This part sits on the front end of a sewing head's main shaft, at 1,680 rpm. It moves the feed bar round a circle and carries the pin that swings the looper.

- Shaft: 7.97 mm diameter, ending 0.8 mm behind the feed bar's front face. A flat 6 mm long is centred 6 mm behind that face, 90° from the throw.
- Feed bar: bronze, 12 mm thick, 24 mm bore, 31 mm eye. Throw 2.5 mm. A 4.5 mm hole through the side of the eye, 6 mm behind the bar's front face, lines up with the shaft's flat when the throw points down, and lets a set screw and its key in.
- The presser loads the bar with up to 80 N, 21.7 mm ahead of its middle. This 1.7 N m tips the bar's top forward. A stop behind the bar, 31 mm below the shaft, takes one side of the couple, and this part must take the other.
- The bar needs 0.1 mm of end float, set at assembly.
- Looper pin: a 4 mm dowel pointing forward, 7 mm from the shaft's axis, 95° behind the throw and opposite the flat.

150 a year.

One turned piece does three jobs. The journal is 23.95 mm across and 12 mm long, and the bronze bar bears on about 10 mm of it. In front of it a 28 mm flange stands 2 mm proud and stops the bar tipping. With the other stop 31 mm below the shaft, the flange sees about 1.7 / 0.045 = 38 N.

The 8 mm bore lies 2.5 mm off the journal's axis. It is blind and 11.5 mm deep, while the shaft enters only about 11 mm. The cam therefore never bottoms, and a feeler can set the float. An M4 thread through the journal takes the set screw onto the shaft's flat.

The dowel is pressed 8 mm into the flange's face, in a bore 0.02 mm under size. Only 1 mm of metal separates it from the shaft's bore, the thinnest place in the piece.

Heat-treated 42CrMo4 bar needs no later hardening that could distort that wall. The journal is ground. In a plain corner at the flange the wheel would leave a small radius, and the edge of the bar's bore would ride on it: a radius of 0.3 mm would hold the bar about 0.2 mm off the flange, twice its float. So before grinding, a relief 1.5 mm wide and 0.3 mm deep is turned into the journal beside the flange; about 10 mm of bearing length remains.

CAD program (FreeCAD, mm):

```python
"""Feed cam.

The origin is the middle of the journal's rear end, and z points forward. The shaft's axis lies at x = 2.5, so the throw points to -x;
the set screw comes from -y. SHAFT_Z, FEED_X, FEED_MID, CAM_X, CAM_FACE, CRANK_Y and CRANK_Z are places in the sewing head, whose x points forward and z up.
"""

import math
import FreeCAD as App
import Part
from FreeCAD import Vector

Y = Vector(0, 1, 0)
Z = Vector(0, 0, 1)


def pilot(d, depth):
    """Diameter and depth of the drill that goes first."""
    return round(d - 0.2, 1), depth + 0.6


RUN = 0.05
DOWEL_TIGHT = 0.02
SHAFT_D = 8
SHAFT_Z = -27
FEED_THROW, CAM_D, CAM_BORE_L, CAM_L, CAM_FLANGE, CAM_FLANGE_L = 2.5, 24, 11.5, 12, 28, 3.5
RELIEF_W, RELIEF_DEPTH = 1.5, 0.3  # turned into the journal beside the flange, for the grinding wheel to run out in
FEED_X = -27.7
FEED_T = 12
FEED_MID = FEED_X + FEED_T / 2
FEED_FLOAT = 0.1
CAM_X = FEED_X + FEED_T + FEED_FLOAT - CAM_L
CAM_FACE = CAM_X + CAM_L + CAM_FLANGE_L
CRANK_R = 7
CRANK_LAG = 5
PIN_D = 4
PIN_IN = 8
CRANK_Y, CRANK_Z = -CRANK_R * math.cos(math.radians(CRANK_LAG)), SHAFT_Z + CRANK_R * math.sin(math.radians(CRANK_LAG))
EDGE = 0.4


def bore(d, depth, way, spot):
    """A round cutter that starts at spot and runs along way."""
    return Part.makeCylinder(d / 2, depth, spot, way)


def turned(corners):
    """A round piece from its half section (radius, z)."""
    points = [Vector(r, 0, z) for r, z in corners]
    face = Part.Face(Part.makePolygon(points + points[:1]))
    return face.revolve(Vector(0, 0, 0), Z, 360)


JOURNAL_R = (CAM_D - RUN) / 2
FLANGE_R = CAM_FLANGE / 2
LENGTH = CAM_L + CAM_FLANGE_L
CAM_SECTION = [
    (0, 0),
    (JOURNAL_R - EDGE, 0),
    (JOURNAL_R, EDGE),
    # The relief takes the place of the corner between journal and flange
    (JOURNAL_R, CAM_L - RELIEF_W),
    (JOURNAL_R - RELIEF_DEPTH, CAM_L - RELIEF_W),
    (JOURNAL_R - RELIEF_DEPTH, CAM_L),
    (FLANGE_R, CAM_L),
    (FLANGE_R, LENGTH - EDGE),
    (FLANGE_R - EDGE, LENGTH),
    (0, LENGTH),
]

shaft_spot = Vector(FEED_THROW, 0, 0)
pin_spot = Vector(FEED_THROW + CRANK_Z - SHAFT_Z, -CRANK_Y, CAM_FACE - CAM_X)
screw_spot = Vector(FEED_THROW, -CAM_D / 2, FEED_MID - CAM_X)
CAM_HOLES = [
    # Reamed for the shaft
    bore(SHAFT_D, CAM_BORE_L, Z, shaft_spot),
    bore(*pilot(SHAFT_D, CAM_BORE_L), Z, shaft_spot),
    # Reamed for the crank pin
    bore(PIN_D - DOWEL_TIGHT, PIN_IN, -Z, pin_spot),
    bore(*pilot(PIN_D - DOWEL_TIGHT, PIN_IN), -Z, pin_spot),
    # Tapped M4 for the set screw
    bore(4, CAM_D / 2, Y, screw_spot),
]

piece = turned(CAM_SECTION)
for hole in CAM_HOLES:
    piece = piece.cut(hole)

result = piece
Part.show(result)
```
